We need a cross member near the bow of an underwater vehicle's upper frame. Datum: the middle of its front face, x aft, y across, z up.

- It joins two side rails, 150 mm high, whose inner faces are at y = ±700. Tops and undersides are level with the rails.
- A shelf 460 mm wide lies on its top and runs forward to the nose. Shelf, lamps, cameras and foam weigh up to 100 kg in air, centred 300 mm ahead of the datum.
- Two cables pass fore and aft at y = 0 and y = 150, z = 0. Their bought rubber grommets suit an 80 mm hole in 8 mm plate.
- Foam begins at x = 66.

It lives flooded in sea water, down to 3,000 m. Six a year.

The beam has to carry an overhanging shelf and let cables through. I take a channel of 6061-T6, 150 × 60 × 8 mm, sawn to 1,400 mm and welded between the rails. A box would need each cable hole twice, and vents as well. The channel has one web, of the grommets' 8 mm, and floods freely.

The web faces forward and the flanges point aft. They end 6 mm short of the foam and give the shelf 60 mm to lie on.

An open section is weak in twist, so I check that. The shelf's 100 kg × 9.81 × 0.3 m = 294 N m goes half to each end. At a hole the twist stress is 147,000 × 8 / 29,700 = 40 MPa. The welded ends also hold the section from warping.

Nine 80 mm holes stand at a pitch of 150 mm. Two take the cables; the others save weight. Each leaves 35 mm of depth above and below. A router cuts them all in one set-up.

The model, in CadQuery:

```python
"""End beam, built lying on its web: from the brief's datum, x here runs across, y up and z aft."""

import cadquery as cq

half_width = 800
rail_w = 80
skin_t = 20
upper_z0 = 1380
upper_z1 = 1530
skin_y = half_width - skin_t
upper_h = upper_z1 - upper_z0
beam_half = skin_y - rail_w
end_beam_w = 60
end_beam_wall = 8
end_beam_hole = 80

channel = (
    cq.Workplane("XY")
    .box(2 * beam_half, upper_h, end_beam_w, centered=(True, True, False))
    .cut(
        cq.Workplane("XY", origin=(0, 0, end_beam_wall)).box(
            2 * beam_half,
            upper_h - 2 * end_beam_wall,
            end_beam_w - end_beam_wall,
            centered=(True, True, False),
        )
    )
)

holes = (
    cq.Workplane("XY")
    .pushPoints([(x, 0) for x in range(-600, 601, 150)])
    .circle(end_beam_hole / 2)
    .extrude(end_beam_wall)
)

result = channel.cut(holes)
```
